This gear turns a toy's drive from the level motor shaft to upright gears, running loose on a fixed 2 mm steel pin.

Datum is the motor's axis, with heights upwards. The motor pinion has 10 teeth of module 0.5 with 20° flanks and lies under the gear, from 2.7 to 9.4 mm from the pin's axis. The ratio is 3:1. The next wheel has 33 teeth of module 0.5, lies between heights 7.4 and 9.6 mm, and is 12 mm from the pin; it must turn 15 to 33. The pin's lower boss ends at 2.6 mm and the upper one starts at 9.8 mm.

It runs at 2,670 rpm, greased, and sees 12 mN m when the motor stalls. Quantity: 200,000 a year.

Two jobs on one pin are best moulded as one piece, since nothing then has to be pressed or aligned. Acetal runs on the greased steel pin without a bush, in a 2.1 mm bore 6.9 mm long that keeps the disc from wobbling.

The 30 face teeth point down at the motor pinion. They lie between radii of 7.2 and 8.4 mm on a disc 1 mm thick, so the pinion overlaps them at both ends. A face gear lets the pinion be a plain spur gear whose position along its shaft is not critical.

Above the disc stands a 15-tooth pinion that reaches up to the next wheel. At stall its teeth carry 12 / 3.75 = 3.2 N. The motor pinion pushes the gear up as it drives, at stall with about 12 / 7.5 × tan 20° = 0.6 N, so the gear's upper end rubs on the upper boss. A hub 4.2 mm across and 0.4 mm high carries the gear on the lower boss when it sinks at rest, and stays 0.6 mm clear of the motor pinion's end.

CAD program (CadQuery, mm):

```python
"""First crown. Its teeth stand on z = 0 and its pinion points down; it is fitted upside down.

Once fitted, its z = 0 lies 3.125 mm above the motor's axis. MOTOR_Z, FIRST_ROOT_Z, LOW, MIDDLE and HIGH are heights above the ground.
"""

import math
import cadquery as cq

SHAFT = 2
PLAY = 0.1
RUNNING_BORE = SHAFT + PLAY
LEAD_IN = 0.3
PRESSURE_ANGLE = 20
FINE, FINE_BACKLASH = 0.5, 0.12
FINE_ADDENDUM, FINE_ROUNDING = 1, 0.1  # in modules; the contact ratio stays over 1.2 with all play taken up
MOTOR_PINION = 10
FIRST_CROWN = 30
STEP_PINION = 15
FIRST_RING, FIRST_HUB = (7.2, 8.4), 0.4
LAYER = 2.6
FACE_WIDTH = 2.2
LOW, MIDDLE, HIGH = (21.5 + k * LAYER for k in range(3))
FINE_HUB = 4.2
MOTOR_Z = 19.3


def toward(way, length):
    return length * math.cos(math.radians(way)), length * math.sin(math.radians(way))


FIRST_ROOT_Z = MOTOR_Z + FINE * (MOTOR_PINION / 2 + 1.25)


def involute(angle):
    return math.tan(angle) - angle


def spur(teeth, module, backlash, addendum, rounding):
    """The outline of a spur gear with rounded tips; a tooth lies on +x."""
    pitch, angle = module * teeth / 2, math.radians(PRESSURE_ANGLE)
    base, root, tip = pitch * math.cos(angle), pitch - 1.25 * module, pitch + addendum * module
    shoulder = tip - rounding * module
    middle = (base + shoulder) / 2

    def flank(r, way, k):
        half = (math.pi * module - backlash) / (4 * pitch) + involute(angle) - involute(math.acos(min(base / r, 1)))
        return toward(360 * k / teeth + way * math.degrees(half), r)

    outline = cq.Workplane("XY").moveTo(*flank(root, -1, 0))
    for k in range(teeth):
        outline = (
            outline.lineTo(*flank(base, -1, k))
            .threePointArc(flank(middle, -1, k), flank(shoulder, -1, k))
            .threePointArc(flank(tip, 0, k), flank(shoulder, 1, k))
            .threePointArc(flank(middle, 1, k), flank(base, 1, k))
            .lineTo(*flank(root, 1, k))
            .threePointArc(toward(360 * (k + 0.5) / teeth, root - 0.05 * module), flank(root, -1, k + 1))
        )
    return outline.close()


def crown_teeth(teeth, mate, module, backlash, ring):
    """Face teeth that stand on z = 0 and run with a spur pinion; their flanks open out with the radius. One lies on +x."""
    pitch, angle, sections = module * teeth / 2, math.radians(PRESSURE_ANGLE), []
    for r, spread in zip(ring, (-0.1, 0.04)):
        lean = math.acos(min(math.cos(angle) * pitch / r, 0.985))
        rolls = module * mate / 2 * r / pitch
        thick = math.pi * module * r / pitch - 2 * rolls * (math.pi / (2 * mate) + involute(angle) - involute(lean))
        half = (thick - backlash) / 2 - (rolls - module * mate / 2) * math.tan(lean)
        high = min(0.85 * module, (half - 0.2 * module) / math.tan(lean))
        root = min(half + 1.25 * module * math.tan(lean), 0.42 * math.pi * module * r / pitch)
        tip, top = half - high * math.tan(lean), 1.25 * module + high
        points = [(r + spread * module, -root, 0), (r + spread * module, root, 0), (r, tip, top), (r, -tip, top)]
        sections.append(cq.Wire.makePolygon([cq.Vector(*p) for p in points], close=True))
    tooth = cq.Solid.makeLoft(sections, True)
    return cq.Workplane("XY").polarArray(0, 0, 360, teeth).eachpoint(lambda loc: tooth.moved(loc))


def bore(d, low, high):
    """A through hole with a lead-in at both ends."""
    lead, r = min(LEAD_IN, (high - low) / 8), d / 2
    return (
        cq.Workplane("XZ")
        .polyline([(0, low), (r + lead, low), (r, low + lead), (r, high - lead), (r + lead, high), (0, high)])
        .close()
        .revolve(360, (0, 0, 0), (0, 1, 0))
    )


def fine_wheel(teeth, width):
    return spur(teeth, FINE, FINE_BACKLASH, FINE_ADDENDUM, FINE_ROUNDING).extrude(width)


back = FIRST_ROOT_Z - HIGH - FACE_WIDTH
result = (
    cq.Workplane("XY")
    .circle(FIRST_RING[1] + 0.1)
    .extrude(-1)
    .union(crown_teeth(FIRST_CROWN, MOTOR_PINION, FINE, FINE_BACKLASH, FIRST_RING))
    .union(cq.Workplane("XY").circle(FINE_HUB / 2).extrude(FIRST_HUB))
    .union(fine_wheel(STEP_PINION, -back - 0.5).translate((0, 0, back)))
    .cut(bore(RUNNING_BORE, back, FIRST_HUB))
)
```
